Each side of a swivelling air cylinder turns on a hard, ground journal in a sheet-steel ear. The bearing between them is wanted.

- Ear: 4 mm thick, with an 18 mm reamed hole.
- Journal: 13.92 mm across.
- The cylinder's flank is 2.5 mm from the ear's inner face and must rub on the bearing, not on the ear. On the outer side a screw head stands 0.5 mm off the ear.
- Load 590 N across the journal; swing 10° at each stroke.
- Dust, and nobody will grease it.
- 800 a year.

With no greasing and a short, slow swing, oil-filled sintered bronze is the simple answer. The bush is turned, seat and bore in one chucking so that they are concentric.

Its sleeve is as long as the ear is thick, 4 mm, and so stays clear of the screw head. A collar 24 mm across and 2.2 mm thick takes the cylinder's side thrust and leaves 0.3 mm of play.

The seat is 18.05 mm, pressed into 18. That closes the 14 mm bore by about 0.04 mm, and the journal keeps another 0.04 mm to run in. Sleeve and collar together bear over 5.7 mm: 590 N / (14 × 5.7) is 7.4 MPa, modest for this bronze at such speeds.

The part in CadQuery (millimetres):

```python
"""Swivel bush."""

import cadquery as cq

LEAD_IN = 0.5
SWIVEL_T = 4
SWIVEL_BORE, SWIVEL_COLLAR, SWIVEL_COLLAR_T = 18, 24, 2.2
JOURNAL_D = 14


def section(*points):
    """A half section through the Z axis, from (diameter, z) points."""
    return cq.Workplane("XZ").polyline([(d / 2, z) for d, z in points]).close()


SWIVEL_BUSH = dict(inside=JOURNAL_D, outside=SWIVEL_BORE + 0.05, long=SWIVEL_T, collar=SWIVEL_COLLAR, thick=SWIVEL_COLLAR_T)


def bush(inside, outside, long, collar, thick):
    """A collar bush of oil-filled bronze; the collar's bearing face lies on z = 0."""
    c = LEAD_IN
    return section(
        (inside, -thick), (collar, -thick), (collar, 0), (outside, 0), (outside, long - c), (outside - 2 * c, long),
        (inside + 2 * c, long), (inside, long - c),
    ).revolve(360, (0, 0, 0), (0, 1, 0))


result = bush(**SWIVEL_BUSH)
```
